A hollow measuring arm, 60 × 70 mm outside over its guide tracks, needs a front end that carries the probe head's mount and lets the head's cable out. Taking the arm's axis at the tube's end as zero, the tube is 42 × 52 mm inside with a 1.5 mm weld bead halfway up the taller wall at −x and holes for M4 screws top and bottom 15 mm back; inside it a 20 mm rod, centred at x −5, z −5, ends 15.5 mm back, presses upward and must be free to tilt, and a 5 mm cable arrives at x 11, z 10. The mount bolts on 72 mm ahead with four M5 screws at x ±25, z ±27, the cable leaves upward behind it, the head's 1 kg hangs 166 mm ahead of the tube, and 20 arms are built yearly.

The block is a 60 × 70 × 72 mm body, flush with the arm's tracks, and a 30 mm spigot that enters the tube. The head's load is only 10 N × 166 mm = 1.7 N·m, so fit matters more than strength. I mill it from 6061-T6, working from both ends.

The spigot is cut to each tube's measured bore less 0.25 mm, with a groove for the weld bead. It is bonded in, and two M4 screws secure it. Its four long edges are rounded to 6 mm, which clears a tube corner of up to 6.4 mm. The tube is rolled with a 4 mm wall, for which EN 10219 allows corners of 6.4 to 9.6 mm outside, so about 2.4 to 5.6 mm inside. A 3 mm radius would clear only 3.4 mm, and the spigot could jam there.

The rod sits in a 21 mm hole, 15 mm deep, whose centre is 0.5 mm below the rod's. The rod therefore bears on the top of its seat and can tilt with the arm's bending.

Beside it runs a 16 mm cable duct, with 3.8 mm of metal between the two. A 15 mm hole from the top meets the duct 43 mm ahead of the tube, behind the mount's 10 mm deep M5 threads.

CAD program (FreeCAD, mm):

```python
"""Nose block. It lies turned over: y points back into the tube, and z down."""

import FreeCAD as App
import Part
from FreeCAD import Vector

Y_FRAME = (30, 35)  # half the arm's width and height over its tracks
TUBE_SIZE, TUBE_WALL = (50, 60), 4  # hollow section EN 10219, as rolled
SKIM = 1
BEAD = (10, 1.5)  # radius and depth of a relief for a tube's seam
ARM, ARM_WALL = [size - 2 * SKIM for size in TUBE_SIZE], TUBE_WALL - SKIM
END_L, SPIGOT_L, SPIGOT_PLAY = 72, 30, 0.25
ROD_D, ROD_X, ROD_Z, DUCT_D, DUCT_X, DUCT_Z = 20, -5, -5, 16, 11, 10  # sag rod and cable duct
Y, Z = Vector(0, 1, 0), Vector(0, 0, 1)
PITCH = {4: 0.7, 5: 0.8}
POINT = 0.3  # height of a drill's point over its diameter


def drilled(at, way, d, depth):
    """A blind hole with the drill's point."""
    return [
        Part.makeCylinder(d / 2, depth + 0.5, at - way * 0.5, way),
        Part.makeCone(d / 2, 0, POINT * d, at + way * depth, way),
    ]


def core_size(d, depth):
    """Diameter and depth of what is drilled before the tap."""
    return round(d - PITCH[d] + 0.001, 1), depth + 3 * PITCH[d]


def tapped(at, way, d, depth):
    core, deep = core_size(d, depth)
    return [Part.makeCylinder(d / 2, depth + 0.5, at - way * 0.5, way)] + drilled(at, way, core, deep)


def corners(x, y):
    return [(i * x, j * y) for i in (-1, 1) for j in (-1, 1)]


def prism(width, height, y0, y1, r):
    """A bar along y with rounded corners."""
    bar = Part.makeBox(width, y1 - y0, height, Vector(-width / 2, y0, -height / 2))
    edges = [e for e in bar.Edges if abs(e.Vertexes[0].Y - e.Vertexes[1].Y) > 1]
    return bar.makeFillet(r, edges)


def seam_relief(width, y0, y1):
    """In the -x face of a plug that goes into a guide tube."""
    return Part.makeCylinder(BEAD[0], y1 - y0, Vector(BEAD[1] - BEAD[0] - width / 2, y0, 0), Y)


SPIGOT = [size - 2 * ARM_WALL - SPIGOT_PLAY for size in ARM]
ROD_SEAT = 15
ROD_PLAY = 1
DUCT_Y = -43

NOSE_HOLES = []
for x, z in corners(25, 27):
    NOSE_HOLES += tapped(Vector(x, -END_L, z), Y, 5, 10)


def end_bores():
    """The rod's seat, in which its end can tilt, and the cable's duct."""
    seat = drilled(Vector(ROD_X, SPIGOT_L, -(ROD_Z - ROD_PLAY / 2)), -Y, ROD_D + ROD_PLAY, ROD_SEAT)
    duct = drilled(Vector(DUCT_X, SPIGOT_L, -DUCT_Z), -Y, DUCT_D, SPIGOT_L - DUCT_Y + 5)
    return seat + duct


def end_holes():
    """The duct's way out, and the threads for the screws through the tube's wall."""
    holes = drilled(Vector(DUCT_X, DUCT_Y, -Y_FRAME[1]), Z, DUCT_D - 1, Y_FRAME[1] - DUCT_Z)
    for s in (-1, 1):
        holes += tapped(Vector(0, SPIGOT_L / 2, s * SPIGOT[1] / 2), Z * -s, 4, 8)
    return holes


end = prism(2 * Y_FRAME[0], 2 * Y_FRAME[1], -END_L, 0, 3)
spigot = prism(SPIGOT[0], SPIGOT[1], 0, SPIGOT_L, 6)  # clears the tube's inner corners, up to 5.6
spigot = spigot.cut(seam_relief(SPIGOT[0], 0, SPIGOT_L))
end = end.fuse(spigot).removeSplitter()
end = end.cut(end_bores())
end = end.cut(end_holes() + NOSE_HOLES)

result = end.removeSplitter()
Part.show(result)
```
